If a robot's base axis runs away, its turning column has to be caught at the end of travel by a replaceable stop on the fixed foot, which may be spoiled in doing so but must leave the foot sound. The stop stands upright on a cast-iron boss that can take a blind hole up to 40 mm wide and 35 mm deep and must stay below 320 MPa; the column's lug strikes from 34 mm above the boss's face, and the disc beside it passes at 44 mm. The blow is 640 J, and gentle overruns are taken by a bought polyurethane sleeve, 22 mm long with a 21.4 mm bore, stretched over the upper end. Make 600 a year.

The energy goes into bending steel. C45 is tough enough for that and cheap to replace, and the shape is a plain turned one with a single milled flat.

The free part is 22 mm thick, which grips the sleeve by 0.6 mm, and 42 mm high, 2 mm under the disc. Fully plastic at about 540 MPa it resists with 22³ / 6 × 540 = 960 N m. So 640 J bends it by 0.67 rad, or 38°, with nearly 30 kN at the lug.

The foot must survive that. The shank is therefore thicker, 36 mm, and 35 mm deep, which keeps the pressure in the socket near 230 MPa. A plain 22 mm shank of the same depth would reach about 380 and spoil the iron.

The shank is 0.04 mm oversize for a press fit, with a 2 mm lead-in. A small bevel at the step eases the corner where the bending is greatest.

A fully round shank would trap air in its blind hole. So a flat, 1 mm deep, runs along the shank's whole length; at 0.5 mm it would only reach the depth of the bevels at the shank's ends. The flat faces the column's axis, where the lug's blow hardly presses: even with that millimetre taken off the 36 mm that bear, the socket sees about 240 MPa. A bent pin can't be driven out from below, and drawing the shank up by its 35 mm leaves only 9 mm under the disc, too little for a screw's head and a bridge. So the column is lifted off first. Then the pin is sawn off at the step, the shank is drilled, tapped M20 and drawn out with a screw, and the new pin is pressed in.

CAD program (build123d, mm):

```python
"""Stop pin."""

import math
from typing import NamedTuple
from build123d import *

PRESS = 0.04  # on the diameter of a pressed pin, H7/u6


class Pin(NamedTuple):
    """A stop pin: the part that bends, and the shank that is pressed in."""
    d: float
    height: float
    shank: float
    depth: float


A1_PIN = Pin(22, 42, 36, 35)
PIN_ROOT = 2
PIN_LEAD = 2
AIR_FLAT = 1  # depth of the flat that lets the air out of the blind socket
C = 0.5  # chamfer


def stop_pin(pin):
    r, big = pin.d / 2, (pin.shank + PRESS) / 2
    root = [(big, -C), (big - C, 0), (r + PIN_ROOT, 0), (r + 0.3 * PIN_ROOT, 0.3 * PIN_ROOT), (r, PIN_ROOT)] if pin.shank > pin.d else []
    return [(pin.shank / 2 - C, -pin.depth), (big, PIN_LEAD - pin.depth), *root, (r if root else big, pin.height - C), (r - C, pin.height)], None


def outline(corners, plane=Plane.XY):
    """A face within corners (u, v) or (u, v, radius)."""
    points, ends = [Vector(c[0], c[1]) for c in corners], []
    for k, (corner, p) in enumerate(zip(corners, points)):
        radius = corner[2] if len(corner) > 2 else 0
        a, b = (points[k - 1] - p).normalized(), (points[(k + 1) % len(points)] - p).normalized()
        if radius:
            half = math.acos(a.dot(b)) / 2
            ends.append((p + a * (radius / math.tan(half)), p + (a + b).normalized() * (radius / math.sin(half) - radius), p + b * (radius / math.tan(half))))
        else:
            ends.append((p,))
    edges = []
    for last, this in zip(ends[-1:] + ends, ends):
        edges += [Edge.make_line(last[-1], this[0])] + ([Edge.make_three_point_arc(*this)] if len(this) > 1 else [])
    return plane * Face(Wire(edges))


def turn(profile, axis=Plane.XY, mode=Mode.ADD):
    """Revolves a half section (radius, height) about the normal of axis."""
    revolve(outline(profile, Plane(axis.origin, axis.x_dir, -axis.y_dir)), Axis(axis.origin, axis.z_dir), mode=mode)


def turned(shape):
    outside, inside = shape
    turn(outside + (inside[::-1] if inside else [(0, outside[-1][1]), (0, outside[0][1])]))


size = A1_PIN

with BuildPart() as pin:
    turned(stop_pin(size))
    # The air flat faces the column's axis, which lies toward -y; the free part is too thin for the cut to touch it
    with Locations((0, AIR_FLAT - (size.shank + PRESS) / 2, 0)):
        Box(size.shank, 2 * AIR_FLAT, 2 * size.depth + 2, align=(Align.CENTER, Align.MAX, Align.CENTER), mode=Mode.SUBTRACT)

result = pin.part
```
